At the foot of a vertical shaft in a floor robot, this gear turns the drive through 90° on to the wheel axle at 1:1, at about 170 rpm, with 25 mN m running and 131 mN m for up to 2 s in a jam. From the point where the two axes cross, the 3 mm shaft, knurled to 3.12 mm across the crests, ends 4.5 mm up and a thrust face lies 8.7 mm up; the nylon mate has 13 straight teeth of module 0.9 and 20° pressure angle, with its toe 3.5 mm out, and the axle carries a collar of 2.5 mm radius below. Greased but open to some damp, it is pushed on by a hand press to a fixed height, and 100,000 are made a year.

The 1:1 ratio calls for 13 teeth of module 0.9 on a 45° cone. They run from 3.5 to 5.85 mm above the crossing point, which gives 3.3 mm of face and clears the axle's collar by 1 mm.

The jam sets the strength. At a mean radius of 4.7 mm, 131 mN m is 28 N, about 39 MPa with a form factor of 0.3. Acetal can take that briefly, but the pair needs a jam test. Acetal also runs well on the nylon mate, and moulding gives the tapered teeth without cutting.

A 7 mm hub behind the teeth ends at 8.5 mm, 0.2 mm from the thrust face that takes the separating force. The 2.9 mm bore enters there and is blind. Its floor meets the shaft's end and fixes the mesh, with 1 mm of plastic left below. It is 0.1 mm under the 3 mm shaft, which strains the hub by 3.4%. The knurl's crests stand 0.22 mm over the bore, or 7.6%, so they must cut their own splines and not just stretch the hub.

The model, in CadQuery:

```python
"""Shaft mitre gear."""

import math
import cadquery as cq

DRAFT = 1
WHEEL_D = 24
AXLE_Z = WHEEL_D / 2
SHAFT_D = 3
GRIP = 0.1
MITRE_M, MITRE_TEETH, MITRE_TOE, MITRE_BACK, MITRE_OD = 0.9, 13, 3.5, 8.5, 12.6  # toe and back from the cone's apex
MITRE_HEEL = MITRE_M * MITRE_TEETH / 2
BACKLASH = 0.15
TOOTH_ROOT = 0.3
SHAFT_Z = (AXLE_Z + MITRE_TOE + 1, 36.5)  # the shaft's ends, above the floor; the lower one bottoms in this gear's bore

PRESSURE = math.radians(20)


def toothed(z, teeth, flank, floor):
    """A ring of teeth at height z, the first on +x, from one flank's (radius, half angle) at root, start, middle and tip; round gaps down to floor."""
    at = lambda r, a: (r * math.cos(a), r * math.sin(a))
    step = 2 * math.pi / teeth
    outline = cq.Workplane("XY", origin=(0, 0, z)).moveTo(*at(flank[0][0], -flank[0][1]))
    for k in range(teeth):
        turn = k * step
        up, down = [at(r, turn - a) for r, a in flank], [at(r, turn + a) for r, a in flank]
        outline = (
            outline.lineTo(*up[1])
            .threePointArc(up[2], up[3])
            .lineTo(*down[3])
            .threePointArc(down[2], down[1])
            .lineTo(*down[0])
            .threePointArc(at(floor, turn + step / 2), at(flank[0][0], turn + step - flank[0][1]))
        )
    return outline.close().val()


def blind_bore(body, mouth, floor, d):
    """A press seat whose floor stops on the shaft's end."""
    return (
        body.faces(">Z")
        .workplane(origin=(0, 0, mouth))
        .hole(d, mouth - floor)
        .faces(">Z")
        .edges(cq.selectors.RadiusNthSelector(0))
        .chamfer(0.25)
    )


def mitre_gear():
    """A straight bevel gear for 1:1 at right angles, its cone's apex at the origin, without its bore."""
    pitch, reach = math.pi / 4, MITRE_HEEL * math.sqrt(2)
    base = math.asin(math.sin(pitch) * math.cos(PRESSURE))
    floor, root, tip = (pitch + math.atan(k * MITRE_M / reach) for k in (-1.1 - TOOTH_ROOT, -1.1, 1))
    roll = lambda cone: math.acos(min(math.cos(cone) / math.cos(base), 1)) / math.sin(base) - math.acos(min(math.tan(base) / math.tan(cone), 1))
    flank = [(math.tan(cone), (math.pi / 2 - BACKLASH) / MITRE_TEETH + roll(pitch) - roll(cone)) for cone in (root, base, pitch, tip)]
    rings = [toothed(z, MITRE_TEETH, [(z * r, a) for r, a in flank], z * math.tan(floor)) for z in (MITRE_TOE, MITRE_HEEL)]
    blank = cq.Workplane("XY").circle(MITRE_OD / 2).extrude(MITRE_BACK)
    boss = cq.Workplane("XY", origin=(0, 0, MITRE_HEEL)).circle(7 / 2).extrude(MITRE_BACK - MITRE_HEEL, taper=DRAFT)
    return cq.Workplane(obj=cq.Solid.makeLoft(rings, True)).intersect(blank).union(boss)


result = blind_bore(mitre_gear(), MITRE_BACK, SHAFT_Z[0] - AXLE_Z, SHAFT_D - GRIP)
```
